Design the thumb button that ejects a pipette's tips: the thumb comes over the back of the handle and presses it 7 mm down with up to 34 N. It snaps on a push bar whose tang is centred 13.1 mm behind the handle's axis and tapers 0.6° a side to 7.5 x 2.7 mm at its tip; 12 mm below the tip, on the side toward the axis, a barb 3 mm wide stands 0.3 mm proud with its square face down, and the bar widens 17 mm below the tip. The button slides through an opening in the top cover that is 13.7 mm wide and runs from 9.75 to 16.95 mm behind the axis, where its back is an arc of 10.45 mm radius, past a lock ring of 9.5 mm radius that extends from 6 mm below the tang's tip to 3.5 mm above; beside and behind the opening the cover's top slopes from 7.9 mm below the tang's tip, 14.6 mm behind the axis, to 11.2 mm below it at the handle's back, 18.4 mm behind the axis; 4,000 a year are wiped with ethanol and steamed at 121 °C.

The thumb needs a broad pad outside the handle, while the push goes down a narrow opening, so the button is a pad on a stem.

The stem is 12.8 mm wide and 15 mm long, with about 0.45 mm of play in the cover's opening and 0.7 mm to the lock ring. It is a sleeve round the tang: the socket has the tang's taper with 0.01 mm a side to spare, so the button hardly shakes sideways. A window in the wall toward the axis lets the barb spring in, and its square face then keeps the button from being pulled off, after 0.2 mm of lift.

The pad is about 13.1 mm wide, reaches 22 mm from the axis and curves down toward the back, where the thumb arrives. With all 34 N at its outer edge, 5.5 mm beyond the stem, the 2.2 mm thick pad sees 34 x 5.5 / (13.1 x 2.2² / 6) = 18 MPa. PP yields near 30 MPa and bears steam and ethanol. Pressed 7 mm, the pad stays 0.36 mm above the cover beside the opening. A 2.5 mm thick pad, with its underside 0.3 mm lower, would come within 0.06 mm, less than moulded parts hold, and might land there early. It is injection moulded, with a slide for the window.

The model, in build123d:

```python
"""Ejector button. X runs up the handle's axis, with the tang's tip at 207; the handle's back is toward -Z."""

import math
from build123d import *

AXIS_HEIGHT = 22
DRAFT = 0.6
SLOPE = math.tan(math.radians(DRAFT))
CUT = Mode.SUBTRACT
EJECT = 7
BORE_BACK = -6.5
FRAME_TOP = 177.3
PAD_TOP = [(210, -10), (208.5, -15.5), (205, -20), (199.5, -AXIS_HEIGHT - 0.5)]
PAD_UNDER = [(199.8, -19.8), (204.3, -18.3), (206.5, -14.5), (206.8, -10)]  # clears the pressed pad of the cover; the last point stays below the stem's top, 207
TANG_X, TANG_TOP, TANG_W, TANG_Z, TANG_BARB_X, STEM_X = FRAME_TOP + EJECT, 207, 8, (-11.5, -14.7), 195, 192


def across(x):
    """The plane square to the pipette's axis at x; its own x and y are Y and Z."""
    return Plane.YZ.offset(x)


def block(x, y, z, mode=Mode.ADD):
    """A block between the pairs x and y that rises from z[0] to z[1] with draft."""
    faces = []
    for level in z:
        lean = 2 * SLOPE * abs(level - z[0])
        with BuildSketch(Plane.XY.offset(level)) as section:
            with Locations((sum(x) / 2, sum(y) / 2)):
                Rectangle(x[1] - x[0] - lean, y[1] - y[0] - lean)
        faces.append(section.sketch)
    return loft(faces, ruled=True, mode=mode)


def sideways(sketch, mode=Mode.ADD):
    """Extrudes a side view, drawn in x and z, right across the handle."""
    return extrude(Plane.XZ.offset(-30) * sketch, 60, dir=(0, -1, 0), mode=mode)


def stem_plan(x, grow=0):
    """The ejector button's stem, which slides in the cover's opening."""
    with BuildSketch(across(x)) as plan:
        with Locations((0, BORE_BACK)):
            Circle(10.1 + grow)
        with Locations((0, -10.1 + grow)):
            Rectangle(13 + 2 * grow, 10, align=(Align.CENTER, Align.MAX), mode=Mode.INTERSECT)
    return plan.sketch


def tang(grow=0, mode=Mode.ADD):
    with BuildSketch(across(TANG_X)) as section:
        with Locations((0, sum(TANG_Z) / 2)):
            Rectangle(TANG_W + 2 * grow, TANG_Z[0] - TANG_Z[1] + 2 * grow)
    extrude(section.sketch, TANG_TOP - TANG_X, taper=DRAFT, mode=mode)


def thumb_pad_side():
    with BuildSketch(mode=Mode.PRIVATE) as side:
        with BuildLine():
            top = Spline(*PAD_TOP)
            Polyline(top @ 1, *PAD_UNDER, top @ 0)
        make_face()
    return side.sketch


def barb_window(mode=CUT):
    return block((TANG_BARB_X - 0.4, TANG_BARB_X + 2.2), (-2, 2), (10, TANG_Z[0] - 1), mode=mode)


with BuildPart() as button:
    with BuildSketch(across(199)):
        with Locations((0, (-AXIS_HEIGHT - 10.05) / 2)):
            Rectangle(13.4, AXIS_HEIGHT - 10.05)
        fillet(vertices().group_by(Axis.Y)[0], 5)
    extrude(amount=12, taper=2 * DRAFT)
    sideways(thumb_pad_side(), Mode.INTERSECT)
    extrude(stem_plan(207, -0.1), STEM_X - 207, taper=DRAFT)
    tang(0.01, CUT)
    barb_window()

result = button.part
```
